A small electronics module needs a seal between its floor plate and its hood. It sits on a motor, so expect splashes, oil and about 100 °C.

Sizes in mm from the module's swivel axis, x rearward, y across. The seal lies in a recess from x = -13.1 to 55.6, 24.1 wide. Four screws clamp the parts at (-10.2, ±9.1) and (52.6, ±8.6). Round each stands a metal land 3.6 across that holds the faces exactly 0.8 apart.

The hood's inside is open, and needs no seal, within y = ±10.8 from x = -7 to 49.4. It is also open within ±6 forward to x = -11.9, and within ±5 back to x = 54.4. Everything else is flat metal on both sides. Inside the opening two ribs stand up from the floor plate, from x = -5 to 46 and out to y = ±9.75, and the seal has to clear them. The screw holes are open to the outside, so the sealed line has to pass inboard of them. We'll use 15,000 a year, fitted by hand.

The gap is fixed at 0.8 mm, so a 1 mm sheet is squeezed by a fifth: enough to seal, and little enough for four small screws. Fluororubber stands the oil and the 100 °C. The shape is flat, so a steel-rule die cuts it.

The outline follows the recess with 0.1 mm of room, 68.5 by 23.9 mm, and so locates itself. All four corners are cut away round the lands with 0.2 mm of clearance, since rubber caught on a land would hold the joint open. This also puts the screws outside the seal, and their holes need none of their own.

The window follows the hood's inside but is kept a little smaller along the sides, so the band there is nearly 2 mm wide and easy to handle. It clears the floor's ribs by 0.25 mm, so the band can't be made much wider. It steps inward between the front screws and again between the rear ones. The narrowest place, beside a rear screw, is still 1.5 mm wide. Less than that is clamped, since the rubber's inner edge overhangs the hood's opening: about 1.1 mm along the sides, and about 1 mm beside the front screws.

The model, in CadQuery:

```python
"""Floor gasket."""

from math import copysign
import cadquery as cq

GASKET_T, GASKET_GAP = 1, 0.8  # flat gaskets, free and squeezed
SCREW_LAND_D = 3.6  # lands round M2 screws, which clamp metal to metal and set the squeeze
HOOD_FRONT, HOOD_TOP_FRONT, HOOD_REAR, HOOD_W, HOOD_TOP_W, HOOD_H = -14.5, -9.5, 52.4, 26, 25, 39.5
LEDGE_REAR = 56.6
HOOD_REAR_WALL = 3
SKIRT_T = 0.9
FLOOR_T = 3
FLOOR_SCREWS = [(x, side * y) for x, y in ((-10.2, 9.1), (52.6, 8.6)) for side in (-1, 1)]


def mirrored(corners):
    """The corners of one side, and back along their mirror image in Y."""
    return [*corners, *[(x, -y) for x, y in reversed(corners)]]


REBATE_H, HOOD_INNER_REAR = FLOOR_T + GASKET_GAP, HOOD_REAR - HOOD_REAR_WALL


def hood_plan(z, inset=0):
    """The hood's plan at height z, or an outline so far inside it."""
    front = HOOD_FRONT + (HOOD_TOP_FRONT - HOOD_FRONT) * z / HOOD_H + inset
    side = (HOOD_W + (HOOD_TOP_W - HOOD_W) * z / HOOD_H) / 2 - inset
    return mirrored([(front, -side), (LEDGE_REAR - inset - z / 40, -side)])


opening = (
    cq.Workplane("XY")
    .polyline(mirrored([(-10.5, -5.5), (-6.5, -5.5), (-6.5, -10), (HOOD_INNER_REAR - 0.3, -10),
                        (HOOD_INNER_REAR - 0.3, -4.5), (53.3, -4.5)]))
    .close()
    .extrude(GASKET_T)
    .edges("|Z")
    .fillet(1)
)

# The corners are cut away round the lands
reach = SCREW_LAND_D / 2 + 0.2
lands = (
    cq.Workplane("XY")
    .pushPoints([(x + copysign(reach, x), y + copysign(reach, y)) for x, y in FLOOR_SCREWS])
    .rect(4 * reach, 4 * reach)
    .extrude(GASKET_T)
    .edges("|Z")
    .fillet(1)
)

gasket = (
    cq.Workplane("XY")
    .polyline(hood_plan(REBATE_H, SKIRT_T + 0.1))
    .close()
    .extrude(GASKET_T)
    .cut(opening)
    .cut(lands)
)

result = gasket
```
